- Carries three wheels inside a rubber track: one sliding idler that tensions it and two road rollers.
- Datum: idler axis with the track tight; (forward, up) in mm, and sideways from the track's middle.
- Rollers, 120 mm diameter, at (-200, -28) and (-400, -28). Idler, 176 mm, slides 30 back and 10 forward.
- Each wheel turns on a fixed axle. Axle collar, bearings and spacer stack up to 92 mm and are clamped by an M10 bolt at each end.
- Six 26 mm round stand-offs from the frame end 50 mm inboard of the track's middle, at -502, -300 and -158 forward, each at -35 and 2 up.
- Two tie plates, 100 × 40 × 6, lie across the top at -465 and -139 forward, undersides 20 up.
- Two tension lugs, 8 mm thick and 30 high, are welded to the cheeks' outer faces, one on each, at (-68, 0). An M10 eye bolt through each holds the idler against the rearward load.
- Room: the belt's inner faces are 88 above and below the datum. A sprocket of 200 mm diameter, 12 mm thick, turns at (-600, 0) in the track's middle, on a hub flange of 84 mm.
- Loads: 1.72 kN of machine weight on one beam; up to 2.4 kN rearward at the idler.
- Mud and grit. 1,000 a year.

The two ends of each axle need parallel supports 92 mm apart. I fold both cheeks from one laser-cut blank of 4 mm S355, so the roller holes and idler slots are cut in the same setting. The result is a channel 100 mm wide and 565 mm long.

A full back would hit the rollers, which stand higher than the cheeks. So the back is only 132 mm long and sits between them, about 4 mm clear of each. Beyond it the cheeks stop just below the bend, flat, and the tie plates weld on there.

The idler slots are 10.5 mm wide with 40 mm between end centres: 30 to slacken the belt and 10 for its stretch. Roller holes are 11 mm. If the clamping slips, the full weight on one roller puts 1,720 / (2 × 10 × 4) = 22 MPa on the hole edges. The lower edge rises toward the front. Edges, except those of the roller holes, are broken by 0.3 mm and the welded beam is powder-coated.

CAD program (CadQuery, mm):

```python
"""Track beam. x is sideways from the track's middle, y forward, z up; the idler axis, the brief's datum, lies at y = 225, z = 125."""

import cadquery as cq

CLEAR = {3: 3.4, 4: 4.5, 5: 5.5, 6: 6.6, 8: 9, 10: 11, 12: 13}  # clearance holes, ISO 273
CLOSE = {8: 8.5, 10: 10.5, 12: 12.5}  # close clearance holes
EDGE_BREAK = 0.3  # on the cut edges, except those of the round holes
TRACK_PITCH = 60
TRACK_LINKS = 30
TRACK_INNER = 88
TRACK_OUTER = 125
SPROCKET_TEETH = 10
TRACK_SPAN = (TRACK_LINKS - SPROCKET_TEETH) * TRACK_PITCH / 2
AXLE_Z, SPROCKET_Y = TRACK_OUTER, -375
IDLER_Y = SPROCKET_Y + TRACK_SPAN
IDLER_TRAVEL = 30
IDLER_TAKE_UP = 10
ROLLER_YS, ROLLER_D = (25, -175), 120
ROLLER_Z = AXLE_Z - TRACK_INNER + ROLLER_D / 2
BEAM_W, BEAM_T, BEAM_TOP, BEAM_CHEEK, BEAM_BOTTOM, BEAM_REAR = 100, 4, 155, 145, 72, -310
BEAM_BACK = (-141, -9)


def channel(width, length, height, r):
    """A bar along the beam, standing on its bottom, with rounded top corners."""
    return (
        cq.Workplane("XY", origin=(0, BEAM_REAR, BEAM_BOTTOM))
        .box(width, length, height, centered=(True, False, False))
        .edges("|Y and >Z")
        .fillet(r)
    )


def track_beam_blank():
    """Its ties are welded on with gauge bars 92 mm long, as the clamped stack, between the cheeks."""
    nose = IDLER_Y + IDLER_TAKE_UP + BEAM_CHEEK - AXLE_Z
    length, height = nose - BEAM_REAR, BEAM_TOP - BEAM_BOTTOM
    folded = channel(BEAM_W, length, height, 2 * BEAM_T).cut(
        channel(BEAM_W - 2 * BEAM_T, length, height - BEAM_T, BEAM_T)
    )
    outline = (
        cq.Workplane("YZ")
        .polyline([
            (BEAM_REAR, BEAM_BOTTOM), (115, BEAM_BOTTOM), (nose, AXLE_Z - 22), (nose, BEAM_CHEEK),
            (BEAM_BACK[1], BEAM_CHEEK), (BEAM_BACK[1], BEAM_TOP + 1),
            (BEAM_BACK[0], BEAM_TOP + 1), (BEAM_BACK[0], BEAM_CHEEK), (BEAM_REAR, BEAM_CHEEK),
        ])
        .close()
        .extrude(BEAM_W, both=True)
        .edges(cq.selectors.NearestToPointSelector((0, 115, BEAM_BOTTOM)))
        .fillet(40)
        .edges("|X and >Y")
        .fillet(18)
        .edges("|X and <Y")
        .fillet(12)
    )
    slot = (
        cq.Workplane("YZ")
        .center(IDLER_Y + (IDLER_TAKE_UP - IDLER_TRAVEL) / 2, AXLE_Z)
        .slot2D(IDLER_TRAVEL + IDLER_TAKE_UP + CLOSE[10], CLOSE[10])
        .extrude(BEAM_W, both=True)
    )
    return folded.intersect(outline).cut(slot)


blank = track_beam_blank()
t = BEAM_T
bend = BEAM_BACK[1] - BEAM_BACK[0]  # length of the bend lines, which stay smooth

roller_holes = (
    cq.Workplane("YZ")
    .pushPoints([(y, ROLLER_Z) for y in ROLLER_YS])
    .circle(CLEAR[10] / 2)
    .extrude(BEAM_W, both=True)
)

result = (
    blank.edges()
    .filter(lambda e: abs(e.Length() - t) > 0.01 and abs(e.Length() - bend) > 0.01)
    .chamfer(EDGE_BREAK)
    .cut(roller_holes)
)
```
